- Non-turning pressure plate of a friction brake in a fold joint; it keeps an unlatched drone arm from dropping.
- Datum: the axis of the joint's pin, 5.96 mm across.
- One side takes the pin's head, 9 mm across. The other presses a friction lining of 14 mm outside and 6.2 mm inside, friction 0.3.
- Force along the pin: 1,200 N.
- It lies in a recess 2 mm deep in the joint's cheek. The recess has a flat wall 6 mm behind the axis, the only thing that can stop it turning, and is open to the front.
- It must slide along the pin as the linings wear.
- Exposed to spray chemicals, dust and water.
- 1,200 a year.

The lining drags on the plate with 0.3 x 1,200 N x 5.3 mm = 1.9 N m, and a flat wall must take that. So the plate is a 14 mm disc, matching the lining, with its back squared off to an edge 11 mm wide. Turning brings one corner of that edge against the wall at a lever of 5.5 mm, with about 350 N. A plain disc cut off at the same line would have an edge only 7.5 mm wide, and a shorter lever.

The edge is 5.9 mm from the axis, which leaves 0.1 mm to the wall, and the hole is 6.2 mm, so the plate slides freely.

It is cut by laser from 2 mm stainless 304 sheet. The thickness spreads the force of the 9 mm head over the lining, and stainless doesn't rust onto it. Tumbling takes off the burr that would score the lining.

The part in build123d (millimetres):

```python
"""Brake plate. Pressed with 1200 N, the two linings hold 3.8 N m against the 3 of the arm's weight, so an unlatched arm doesn't fall."""

from build123d import *

SLIDE_PLAY = 0.1
PIVOT_D = 6
KNUCKLE_R = 7
BRAKE_T = 2
BRAKE_BACK = 6
BRAKE_EDGE = 11

with BuildPart() as plate:
    with BuildSketch():
        Circle(KNUCKLE_R)
        Rectangle(BRAKE_BACK - SLIDE_PLAY, BRAKE_EDGE, align=(Align.MAX, Align.CENTER))
        split(bisect_by=Plane.YZ.offset(SLIDE_PLAY - BRAKE_BACK))
        Circle(PIVOT_D / 2 + SLIDE_PLAY, mode=Mode.SUBTRACT)
    extrude(amount=BRAKE_T)

result = plate.part
```
